This piece links the knob of a coffee press to its filter. Measure heights from its lower end.

- A clamping hub with an M4 thread covers 0 to 5 mm, flush with the end.
- The filter layers above it have 4.2 mm centre holes.
- A spacer, tapped M4 right through, fills 7.6 to 18.6 mm. Its top face must seat squarely, since it passes the push to the filter.
- The knob's foot is at 170.7 mm. It must seat just as firmly; its M4 thread is 8.5 mm deep in a 10 mm hole.
- Both nuts have 3.3 mm thread crests.
- Between them runs a plastic guide with a 5.3 mm bore. Up to 120 mm stands free above it.
- Push: 100 N.
- Hot coffee, food contact.
- Output: 50,000 a year.

Bright 304 bar of 5 mm runs in the 5.3 mm guide as bought, with no machining on the sliding length. As a column 120 mm long, fixed in the guide and free at the top, it buckles at π² × 193,000 × 30.7/(4 × 120²), about 1,000 N. That is about ten times the push.

Both ends are turned down to M4. This leaves two square shoulders 152.1 mm apart, and the spacer and knob seat on these, so the push doesn't rest on the threads.

A thread can't be cut right up to a shoulder. Each therefore runs out into an undercut 1.5 mm long, about two pitches, and 3 mm in diameter. That passes under the nuts' 3.3 mm crests, so both reach their seats.

The overall length is 177.7 mm, with 7 mm inside the knob. The ends have 0.5 mm chamfers to start the nuts.

CAD program (OpenSCAD, mm):

```openscad
// Rod. An M4 thread on each end runs out into an undercut, so that knob and spacer seat on the shoulders.

$fn = 96;

RIM = 195.5;
SHEET = 0.61;
FLOOR = 12;
THREAD = 4;
LID_H = 7;
LID_TOP = RIM + LID_H;
GUIDE_FLANGE_H = 1.8;
KNOB_Z = LID_TOP + GUIDE_FLANGE_H;
GROUNDS_H = 28;
ROD_D = 5;
ROD_TOP_L = 7;
UNDERCUT_D = 3;
UNDERCUT_L = 1.5;
SPACER_L = 11;
MESH_T = 0.6;
HUB_H = 5;
HUB_FLARE_H = 0.8;
THREAD_CHAMFER = 0.5;
MESH_Z = FLOOR + GROUNDS_H;
PLATE_Z = MESH_Z + MESH_T;
SPACER_Z = PLATE_Z + SHEET;
HUB_TOP = HUB_FLARE_H + SHEET;
HUB_Z = MESH_Z - HUB_TOP;
ROD_Z = HUB_Z - HUB_H;
ROD_FOOT_L = SPACER_Z + SPACER_L - ROD_Z;
ROD_L = KNOB_Z + ROD_TOP_L - ROD_Z;

rotate_extrude()
    polygon([
        [0, 0],
        [THREAD / 2 - THREAD_CHAMFER, 0],
        [THREAD / 2, THREAD_CHAMFER],
        [THREAD / 2, ROD_FOOT_L - UNDERCUT_L],
        [UNDERCUT_D / 2, ROD_FOOT_L - UNDERCUT_L],
        [UNDERCUT_D / 2, ROD_FOOT_L],
        [ROD_D / 2, ROD_FOOT_L],
        [ROD_D / 2, ROD_L - ROD_TOP_L],
        [UNDERCUT_D / 2, ROD_L - ROD_TOP_L],
        [UNDERCUT_D / 2, ROD_L - ROD_TOP_L + UNDERCUT_L],
        [THREAD / 2, ROD_L - ROD_TOP_L + UNDERCUT_L],
        [THREAD / 2, ROD_L - THREAD_CHAMFER],
        [THREAD / 2 - THREAD_CHAMFER, ROD_L],
        [0, ROD_L]
    ]);
```
